A reflow oven blows its fumes into a hose pushed over a short tube at the rear. This plate joins the tube to the oven's flat rear wall. Sizes are from the tube's axis.
- Tube: steel, 108 mm outside, 106 mm bore, standing square on the plate.
- Rear wall: round opening of 108 mm, which the plate must surround.
- The exhaust fan is on the wall's inside. Its M4 screws, in a 105 mm square, come through the wall and are to hold the plate too, under 9 mm washers.
- Room on the wall: a mains inlet begins 61.5 mm to one side, and a screw's washer 62 mm below.
- Air at about 130 °C passes as cooling starts; keep the passage close to the tube's bore.
- The user can see and touch it.
- Quantity: 3,000 a year.

The fan already has four screws through the wall, so the plate uses the same ones and the wall needs no more holes. With the screws in a 105 mm square, a square plate suits better than a round flange: to hold the same washers, a disc would have to be about 157 mm across and would run over the screw below.

I make the square 118 mm. It laps the wall by 5 mm at the narrowest place beside the 108 mm opening, gives the 9 mm washers full seats, and stays 2.5 mm from the inlet.

The bore is 104 mm. The tube's wall then stands wholly on metal, with a 1 mm ledge inside it, which allows for a tube that is slightly out of round when it is welded. The ledge costs only 4% of the tube's area (104² / 106² = 0.96).

1 mm DC01 matches the tube's gauge, so the two weld evenly, and both can be powder-coated together. The blank is flat, and the laser cuts its outline and holes without tooling.

CAD program (FreeCAD, mm):

```python
"""Spigot plate."""

import FreeCAD as App
import Part
from FreeCAD import Vector

STEEL = 1.0
CLEAR = {2: 2.4, 2.5: 2.9, 3: 3.4, 3.5: 4, 4: 4.5}
BIG_FAN = dict(side=120, depth=25, pitch=105, hole=4.3, flange=4, bore=115, hub=64, strut=3.6)
SPIGOT_PLATE = 118
SPIGOT_D = 108
SPIGOT_BORE = SPIGOT_D - 2 * STEEL

plate = Part.makeBox(SPIGOT_PLATE, SPIGOT_PLATE, STEEL, Vector(-SPIGOT_PLATE / 2, -SPIGOT_PLATE / 2, 0))
corners = [e for e in plate.Edges if e.BoundBox.ZLength > STEEL / 2]
plate = plate.makeFillet(STEEL, corners)

holes = [Part.makeCylinder(SPIGOT_BORE / 2 - STEEL, STEEL + 2, Vector(0, 0, -1))]
for x in (-BIG_FAN["pitch"] / 2, BIG_FAN["pitch"] / 2):
    for y in (-BIG_FAN["pitch"] / 2, BIG_FAN["pitch"] / 2):
        holes.append(Part.makeCylinder(CLEAR[4] / 2, STEEL + 2, Vector(x, y, -1)))
plate = plate.cut(holes)

result = plate
Part.show(result)
```
